At the tip of a robot's arm a small toothed idler turns the Y belt. I need the bracket that holds it and lets the fitter tension the belt. 100 a year.

Measure x from the arm beam's side face, y from the idler's nominal axis toward the motor, and z from the underside of the idler's core.

- Idler: vertical axis at x 27.5, clamped by an M3 screw with a 9 mm washer and a nut below. A stainless disc, 12 across and 2 thick, lies directly under the core. Adjustment ±2 mm along y.
- Beam: 10 mm thick, ending at y -10. M3 x 16 countersunk screws come through it at y -5.75 and 2.25, z -3.25.
- Belt: centred at z 6.5. The axis sees up to 130 N along y, twice the 65 N that the motor can pull.
- Room: a cover at x 40, y -10.5 and z -13.5, nut included; a bumper at y 7.

The job is a short cantilever off the beam's side, loaded sideways by the belt. At the beam face the moment is 130 x 27.5 = 3,575 N mm. A section 16.5 mm wide and 6.5 mm high takes that at 12 MPa in 6061-T6, so the room and the threads set the size.

The axis passes a slot 3.4 mm wide with 4 mm between its end centres, which gives the ±2 mm. A slot in aluminium is a poor seat for a clamped core, hence the steel disc. I cut the top down by 2 mm from x 19.5 outward, so that the disc drops in and its upper face comes level with the rest of the block. Below it 4.5 mm remains.

The beam's screws enter the end face, in M3 threads 7 mm deep at mid-height. The block is milled from above and below, and those two holes are drilled in a jig.

CAD program (build123d, mm):

```python
"""Idler block.

The origin is the block's lowest corner, at x 0, y -10, z -6.5 as the brief measures; the axes point the same ways.
"""

import math
from typing import NamedTuple
from build123d import *

RIGHT = (1, 0, 0)
CUT = Mode.SUBTRACT
HANGING = (Align.CENTER, Align.CENTER, Align.MAX)


def about(centre, size):
    return centre - size / 2, centre + size / 2


def middle(span):
    return (span[0] + span[1]) / 2


def extent(span):
    return span[1] - span[0]


def row(centre, pitch, count):
    return [centre + (k - (count - 1) / 2) * pitch for k in range(count)]


def facing(way, points):
    """Places whose z axis looks along way."""
    return [Plane(point, z_dir=way).location for point in points]


def pointing(way, points):
    """Seats of screws whose shanks point along way."""
    return facing(-Vector(way), points)


class Room(NamedTuple):
    """What a piece takes up in the machine; its lowest corner is the piece's origin."""
    x: tuple
    y: tuple
    z: tuple

    @property
    def at(self):
        return Location((self.x[0], self.y[0], self.z[0]))


class Screws(NamedTuple):
    """Like screws that do one job; grip is what lies between the seat and the thread."""
    name: str
    standard: str
    m: float
    length: float
    grip: float
    seats: list
    frames: list = [Location()]

    @property
    def places(self):
        return [outer * seat for outer in self.frames for seat in self.seats]

    @property
    def nuts(self):
        return [place * Location((0, 0, -self.grip), (180, 0, 0)) for place in self.places]


class Guide(NamedTuple):
    """A miniature profile rail and its block."""
    width: float
    height: float
    pitch: float
    top: float
    gap: float
    block_width: float
    block_length: float
    holes: tuple
    thread_depth: float


class Belt(NamedTuple):
    """A toothed belt with its 20-tooth pulleys; back and land are measured from the pitch line."""
    pitch: float
    width: float
    back: float
    land: float
    tooth_height: float
    tooth_root: float
    tooth_tip: float
    flange_d: float
    flange: float

    @property
    def radius(self):
        return PULLEY_TEETH * self.pitch / (2 * math.pi)

    @property
    def pulley_width(self):
        return self.width + 1 + 2 * self.flange


SUNK = "ISO10642"
PORT = 6.35  # 1/4-28 flat-bottom liquid port
PITCH = {3: 0.5, 4: 0.7, 5: 0.8, 6: 1, 8: 1.25, PORT: 0.907}
TAP_DRILL = {3: 2.5, 4: 3.3, 5: 4.2, 8: 6.8, PORT: 5.5}
CLEARANCE = {3: 3.4, 4: 4.5, 5: 5.5}
X_GUIDE = Guide(15, 10, 40, 16, 4, 32, 42.1, (20, 25), 4)  # size 15
RAIL_SEAT = 1
Y_BELT = Belt(2, 9, 0.38, 0.25, 0.7, 1.2, 0.6, 16, 1)  # GT2
PULLEY_TEETH = 20
COVER_SHEET = 1.5
BASE = Room((-296, 296), (-356, 136), (6, 14))
UPRIGHT_X = (-200, 275)
UPRIGHT = Room(about(UPRIGHT_X[0], 10), (77, 134), (BASE.z[1], 367))
BACKBONE = Room((-208, 283), (71, 85), (222, UPRIGHT.z[1]))
X_SEAT_Y = BACKBONE.y[0] + RAIL_SEAT
CARRIAGE_X = -100.5
X_CARRIAGE = Room(about(CARRIAGE_X, 90), (X_SEAT_Y - X_GUIDE.top - 8, X_SEAT_Y - X_GUIDE.top), (204, 362))
TENSION_TRAVEL = 4
ARM = Room((-113, -60), (-347, -3), (326, 406))
BEAM = Room((ARM.x[0] + COVER_SHEET, ARM.x[0] + COVER_SHEET + 10), (ARM.y[0] + 2, ARM.y[1] - 2), (ARM.z[0] + COVER_SHEET, ARM.z[1] - 2 * COVER_SHEET))
ROOT = Room(about(CARRIAGE_X, 10), (-45, X_CARRIAGE.y[0]), (248, 358))
MOUNT_SIDE = 43
Y_MOTOR_X, Y_MOTOR_Y, Y_BELT_Z, Y_BELT_SPAN = ROOT.x[1] + MOUNT_SIDE / 2, 25, 347.5, 360
Y_IDLER_Y = Y_MOTOR_Y - Y_BELT_SPAN
Y_PULLEY_Z = Y_BELT_Z - Y_BELT.pulley_width / 2
IDLER_BLOCK = Room((BEAM.x[1], -66), (BEAM.y[0], -328.5), (334.5, Y_PULLEY_Z - 0.5))
IDLER_SEAT_D = 12
IDLER_SEAT = 2
IDLER_BLOCK_SCREWS = Screws("Idler block screw", SUNK, 3, 16, 10, pointing(RIGHT, [
    (BEAM.x[0], y, middle(IDLER_BLOCK.z)) for y in row(middle(IDLER_BLOCK.y), 8, 2)]))


def datum(place):
    """Lets sizes of the machine be used in a piece whose origin lies at place."""
    return Locations(place.inverse())


def section(room, plane):
    """A plane of the machine, for a sketch of the piece that fills room."""
    return Plane(plane.origin - room.at.position, plane.x_dir, plane.z_dir)


def block(x, y, z, mode=Mode.ADD, radius=0, axis=Axis.Z):
    """A block between limits; radius rounds its edges along the axis."""
    solid = Solid.make_box(extent(x), extent(y), extent(z), Plane((x[0], y[0], z[0])))
    add(solid.fillet(radius, solid.edges().filter_by(axis)) if radius else solid, mode=mode)


def holes(places, d, depth):
    with Locations(*places):
        Cylinder(d / 2, depth, align=HANGING, mode=CUT)


def tapped(places, m, depth):
    """Tapped holes, drilled two pitches deeper than their thread."""
    holes(places, m, depth)
    holes(places, TAP_DRILL[m], depth + 2 * PITCH[m])


def thread(screws, through=0):
    """The tapped holes that screws go into: blind, or through a wall so thick."""
    mouths = [place * Pos(0, 0, -screws.grip) for place in screws.places]
    if through:
        holes(mouths, screws.m, through)
    else:
        tapped(mouths, screws.m, math.ceil(screws.length - screws.grip + 1.5 * PITCH[screws.m]))


with BuildPart() as idler:
    with datum(IDLER_BLOCK.at):
        block(*IDLER_BLOCK)
        block((Y_MOTOR_X - IDLER_SEAT_D / 2 - 2, 0), IDLER_BLOCK.y, (IDLER_BLOCK.z[1] - IDLER_SEAT, IDLER_BLOCK.z[1]), CUT)
        thread(IDLER_BLOCK_SCREWS)
    with BuildSketch(section(IDLER_BLOCK, Plane.XY.offset(IDLER_BLOCK.z[0]))):
        with Locations((Y_MOTOR_X, Y_IDLER_Y)):
            SlotCenterToCenter(TENSION_TRAVEL, CLEARANCE[3], rotation=90)
    extrude(amount=extent(IDLER_BLOCK.z), mode=CUT)

result = idler.part
```
